- Front, floor and rear wall of a 5.7 kg bench shaker; 1,000 a year.
- Origin: bench under the crank; x right, y back, z up, mm.
- Cover: 265 wide inside, ceiling z92.5, inner shoulders R14.5, rear edge y122; front edge leans back 23° through y-124, z95.
- Cover's M4 nuts, each behind a recess 5.4 wide and 1.1 deep that faces the sheet: rear x0, ±95 at z84.5, ±124.5 at z50; floor x±124.5, y-85, 60.
- Floor, underside z12: feet M4 x±100, y-108, 96; pillars M5 x±100, y±68; supply M3 x-39.5, 15.5, y75; driver standoffs x±35, y-91, -45; earth stud x57, y66.
- A 6 mm steel plate on the floor joins feet, pillars and drive.
- Panel, upslope from z60: 82x25 display x-40; keys x24, 47.5, y±10; lamps x24, 43.3, 51.7; encoder neck x82.5, y1; standoffs x-92, 10, 66, y±18.5.
- Rear inlet 47x27, x86, z50; M3 nuts 20 above and below.
- Spills run down the pillars; metal must be earthed.

One sheet makes all three walls, so a single stud earths them with no joint to bridge. It is 1.2 mm DC01 steel, laser cut and bent, because 1,000 a year doesn't pay for a press tool. Powder covers all but the earth point and threads. The 6 mm plate takes the drive's forces, so the floor is only clamped under it and can be thin.

At 264 mm wide the sheet leaves 0.5 mm to the cover on each side, and its R15.5 upper corners clear the cover's shoulders. The panel lies 3.5 mm behind the cover's sloping edge. No screw holds the panel's top, so a 14 mm flange stiffens it; a 1.5 mm slot at each end frees that bend from the rounded corners.

An M4 countersunk head has a 1.75 mm cone, deeper than the sheet. The cover's rear screw holes are therefore 6 mm, opened to 7.5, which lets the heads sit flush: the last 0.55 mm of each cone, 5.1 mm wide where it leaves the sheet, goes into the 5.4 mm recess before its nut. Two 4 mm drains beside each pillar let a spill out.

The part in build123d (millimetres):

```python
"""Chassis."""

from math import cos, radians, sin, tan
from build123d import *

CLEAR_3, CLEAR_4, CLEAR_5 = 3.4, 4.5, 5.5
CLINCH_3 = 4.2
SINK_4 = 7.5
WIDTH = 270
COVER_T = 2.5
TOP_Z = 95
BROW_Y = -124
SLOPE = 23
INSIDE_X, INSIDE_Z = WIDTH / 2 - COVER_T, TOP_Z - COVER_T
LUG_HOLE = 8
RAIL_Y, RAIL_SCREWS, STUD_HOLE = -12.5, (-72.5, 72.5), 4
CHASSIS_T, CHASSIS_R, CHIN_R, SEAM = 1.2, 1.2, 10, 0.5
BASE_Z, REAR_Y, SETBACK = 12, 119.5, 3.5
FLOOR_Z, CHASSIS_X, CHASSIS_Z = BASE_Z + CHASSIS_T, INSIDE_X - SEAM, INSIDE_Z - SEAM
FLANGE = 14
RELIEF_X, RELIEF_W, RELIEF_DEEP, EAR_R = 113, 1.5, 4, 15.5
PANEL_Z, TOP_SCREWS, SIDE_SCREW_Z = 60, (-95, 0, 95), 50
SINK_HOLE = 6
FLOOR_SCREWS = [(side * (INSIDE_X - LUG_HOLE), RAIL_Y + y) for side in (-1, 1) for y in RAIL_SCREWS]
REAR_SCREWS = [(x, INSIDE_Z - LUG_HOLE) for x in TOP_SCREWS] + [(side * (INSIDE_X - LUG_HOLE), SIDE_SCREW_Z) for side in (-1, 1)]


def brow(z):
    """The y of the cover's sloping front edge at height z."""
    return BROW_Y - (TOP_Z - z) * tan(radians(SLOPE))


PANEL = Plane((0, brow(PANEL_Z) + SETBACK, PANEL_Z), (1, 0, 0), (0, -cos(radians(SLOPE)), sin(radians(SLOPE))))
REAR = Plane((0, REAR_Y, 0), (-1, 0, 0), (0, 1, 0))
PANEL_TOP = (CHASSIS_Z - PANEL_Z) / cos(radians(SLOPE))
DISPLAY_X = -40
DISPLAY = (82, 25)
PANE_LAP = 3
KEYS = [(x, y) for y in (10, -10) for x in (24, 47.5)]
KEY_HOLE = 10.5
LAMPS, LAMP_D = [(24, 0), (43.3, 0), (51.7, 0)], 3
KNOB_AT = (82.5, 1)
STEM_HOLE = 8
PANE_CUT = (DISPLAY[0] + 2 * PANE_LAP, DISPLAY[1] + 2 * PANE_LAP)
PANEL_POSTS = [(x, y) for x in (-92, 10, 66) for y in (-18.5, 18.5)]
DRIVER_AT = (0, -68)
DRIVER_POSTS = [(x, y) for x in (-35, 35) for y in (-23, 23)]
SUPPLY_AT = (-12, 75)
SUPPLY_SCREWS = [(-27.5, 0), (27.5, 0)]
EARTH_AT = (57, 66)
INLET_X, INLET_Z, INLET_CUT, INLET_SCREWS = 86, 50, (47.5, 27.5), [(0, -20), (0, 20)]
LEG_X, MOUNT_Y = 100, 68
FEET = [(side * LEG_X, y) for side in (-1, 1) for y in (-108, 96)]
MOUNTS = [(side * LEG_X, end * MOUNT_Y) for side in (-1, 1) for end in (-1, 1)]
DRAIN_D, DRAINS = 4, [(x + dx, y) for x, y in MOUNTS for dx in (-14, 14)]  # for what drips down the mounts


def folded(points, radii, thickness):
    """The section of a bent sheet, from the corners of its middle line and the inside radii."""
    with BuildSketch(mode=Mode.PRIVATE) as section:
        with BuildLine():
            FilletPolyline(*points, radius=[r + thickness / 2 for r in radii])
        trace(line_width=thickness)
    return section.sketch


def holes(*groups):
    """Circles from pairs of a diameter and its places."""
    with BuildSketch(mode=Mode.PRIVATE) as circles:
        for d, places in groups:
            with Locations(*places):
                Circle(d / 2)
    return circles.sketch


def shifted(places, by):
    return [(x + by[0], y + by[1]) for x, y in places]


def panel_cuts():
    with BuildSketch(mode=Mode.PRIVATE) as cuts:
        add(holes((KEY_HOLE, KEYS), (LAMP_D + 1, LAMPS), (STEM_HOLE, [KNOB_AT]), (CLINCH_3, PANEL_POSTS)))
        with Locations((DISPLAY_X, 0)):
            RectangleRounded(*PANE_CUT, 1)
    return cuts.sketch


def rear_cuts():
    with BuildSketch(mode=Mode.PRIVATE) as cuts:
        add(holes((SINK_HOLE, REAR_SCREWS), (CLINCH_3, shifted(INLET_SCREWS, (-INLET_X, INLET_Z)))))
        with Locations((-INLET_X, INLET_Z)):
            RectangleRounded(*INLET_CUT, 1)
    return cuts.sketch


def floor_cuts():
    return holes((CLEAR_4, FEET + FLOOR_SCREWS), (CLEAR_5, MOUNTS), (CLINCH_3, shifted(DRIVER_POSTS, DRIVER_AT)),
                 (CLEAR_3, shifted(SUPPLY_SCREWS, SUPPLY_AT)), (STUD_HOLE, [EARTH_AT]), (DRAIN_D, DRAINS))


half = CHASSIS_T / 2
front = lambda z: (brow(z) + SETBACK + half / cos(radians(SLOPE)), z)
top, low, rear = CHASSIS_Z - half, BASE_Z + half, REAR_Y - half
wall = [(rear, low), (rear, CHASSIS_Z)]
with BuildPart() as chassis:
    with BuildSketch(Plane.YZ):
        add(folded([(front(top)[0] + FLANGE, top), front(top), front(low), *wall], [CHASSIS_R, CHIN_R, CHASSIS_R], CHASSIS_T))
    extrude(amount=RELIEF_X - RELIEF_W / 2, both=True)
    with BuildSketch(Plane.YZ.offset(RELIEF_X - RELIEF_W / 2), Plane.YZ.offset(-CHASSIS_X)):
        add(folded([front(CHASSIS_Z - half * sin(radians(SLOPE))), front(low), *wall], [CHIN_R, CHASSIS_R], CHASSIS_T))
    extrude(amount=CHASSIS_X - RELIEF_X + RELIEF_W / 2)
    ears = [e for e in chassis.edges() if abs(abs(e.center().X) - CHASSIS_X) < 0.01 and e.center().Z > CHASSIS_Z - 1]
    fillet(ears, EAR_R)
    with BuildSketch(PANEL):
        with Locations((-RELIEF_X, PANEL_TOP), (RELIEF_X, PANEL_TOP)):
            SlotOverall(2 * RELIEF_DEEP, RELIEF_W, rotation=90)
    extrude(amount=-CHASSIS_T, mode=Mode.SUBTRACT)
    for plane, cuts in ((PANEL, panel_cuts()), (REAR, rear_cuts()), (Plane.XY.offset(FLOOR_Z), floor_cuts())):
        with BuildSketch(plane):
            add(cuts)
        extrude(amount=-CHASSIS_T, mode=Mode.SUBTRACT)
    with Locations(REAR), Locations(*REAR_SCREWS):
        CounterSinkHole(SINK_HOLE / 2, SINK_4 / 2, CHASSIS_T, 90)

result = chassis.part
```
